A robot arm on a rover turns about a vertical spindle, and this housing holds the spindle's bearings in a 5 mm deck and carries the drive's gearbox below it. Heights run from the deck's top face: two 25 × 47 × 12 mm ball bearings lie at −13 to −1 and +28 to +40, a turning platter passes at +42, the deck has a 78.3 mm hole and six M5 screws from below on a 94 mm circle, the first 30° from straight ahead, and the gearbox's top face lies at −18 with a 54 mm bore and four M6 threads on a 65 mm circle, the first at 57°. The stretched arm tips the spindle with 70 N m, twice that over bumps, the drive reacts with up to 50 N m, and one housing is needed a year.

Both bearings and the gearbox must share one axis, so I make one turned piece of 6061, bored from both ends, with a pilot on its lower end that centres the gearbox.

The bearings' middles are 41 mm apart, so 70 N m puts 1.7 kN on each. The upper one bends the neck 26 mm above its root; doubled, that is 9 MPa on a 54 mm neck with a 42 mm bore. The neck is set by its 3.5 mm wall round the bearing, and it leaves 0.5 mm beside the heads of the gearbox screws.

A 108 mm flange, 8 mm thick, rests on the deck and is tapped for the deck's screws. Below it a 78 mm foot fills the deck's hole and reaches down to the gearbox. The M6 screws pass through flange and foot from above, so the gearbox hangs from solid metal and not from the thin deck. Shoulders at the 42 mm bore stop both bearings.

The part in FreeCAD (millimetres):

```python
"""Base housing. The part's z = 0 is the pilot's lower end, 22 mm below the deck's top face, and x points straight ahead; the heights among the constants run from the ground."""

import math

import FreeCAD as App
import Part
from FreeCAD import Vector

EDGE = 0.5  # lead-in chamfer of turned corners
SLIP = 0.04  # comes off a shaft or spigot that is pushed in by hand
TIGHT = 0.01  # comes off a seat that a bearing is pressed into
CLEAR = {3: 3.4, 4: 4.5, 5: 5.5, 6: 6.6, 8: 9}
B6005 = (25, 47, 12)
FLOOR_Z, FLOOR_T = 312, 2
WALL_H = 138
WALL_Z = FLOOR_Z + FLOOR_T
DECK_Z = WALL_Z + WALL_H
ARM_DECK_T = 5
ARM_DECK_TOP = DECK_Z + ARM_DECK_T
WORM_SIDE = 29
WORM_PCD = 65
BASE_WORM_Z, BASE_SKEW = 410, 12  # the gearbox is turned by 12 degrees, and its four screw holes with it
BASE_PILOT = 54
BASE_PILOT_L = 4
BASE_FLANGE_D, BASE_FLANGE_T, BASE_PCD, BASE_FOOT_D, BASE_NECK_D, BASE_TOP = 108, 8, 94, 78, 54, 497
BASE_BEARING_Z = (444, BASE_TOP - B6005[2])


def half_section(outside, bore, z=0, edge=EDGE):
    """Half section of a round piece from z upward. outside and bore are steps (diameter, length); corners that a tool reaches from an end are chamfered."""

    def corners(steps, sign):
        points, at = [], z
        for k, (d, length) in enumerate(steps):
            for beyond, height, way in ((steps[:k][::-1], at, 1), (steps[k + 1:], at + length, -1)):
                c = min(edge, length / 3, abs(d - beyond[0][0]) / 4 if beyond else edge)
                free = all(sign * (d - other) > 0 for other, _ in beyond)
                points += [(d / 2 - sign * c, height), (d / 2, height + way * c)][::way] if free and c else [(d / 2, height)]
            at += length
        return points

    points = [Vector(r, 0, h) for r, h in corners(outside, 1) + corners(bore, -1)[::-1]]
    return Part.Face(Part.makePolygon(points + points[:1]))


def circle_of(pcd, count, start=45):
    angles = [math.radians(start + k * 360 / count) for k in range(count)]
    return [(pcd / 2 * math.cos(a), pcd / 2 * math.sin(a)) for a in angles]


def drill(part, points, d):
    """Holes along z at each point, right through the part."""
    box = part.BoundBox
    return part.cut([Part.makeCylinder(d / 2, box.ZLength + 2, Vector(x, y, box.ZMin - 1)) for x, y in points])


BASE_HOUSING_Z = BASE_WORM_Z + WORM_SIDE - BASE_PILOT_L
BASE_GEARBOX_HOLES = circle_of(WORM_PCD, 4, 45 + BASE_SKEW)

_, seat, width = B6005
lower = BASE_BEARING_Z[0] + width - BASE_HOUSING_Z
profile = half_section([(BASE_PILOT - SLIP, BASE_PILOT_L), (BASE_FOOT_D, ARM_DECK_TOP - BASE_HOUSING_Z - BASE_PILOT_L), (BASE_FLANGE_D, BASE_FLANGE_T), (BASE_NECK_D, BASE_TOP - ARM_DECK_TOP - BASE_FLANGE_T)],
                       [(seat - TIGHT, lower), (seat - 5, BASE_BEARING_Z[1] - BASE_HOUSING_Z - lower), (seat - TIGHT, width)])
housing = profile.revolve(Vector(0, 0, 0), Vector(0, 0, 1), 360)
housing = drill(housing, circle_of(BASE_PCD, 6, 30), 5)
housing = drill(housing, BASE_GEARBOX_HOLES, CLEAR[6])

result = housing
Part.show(result)
```
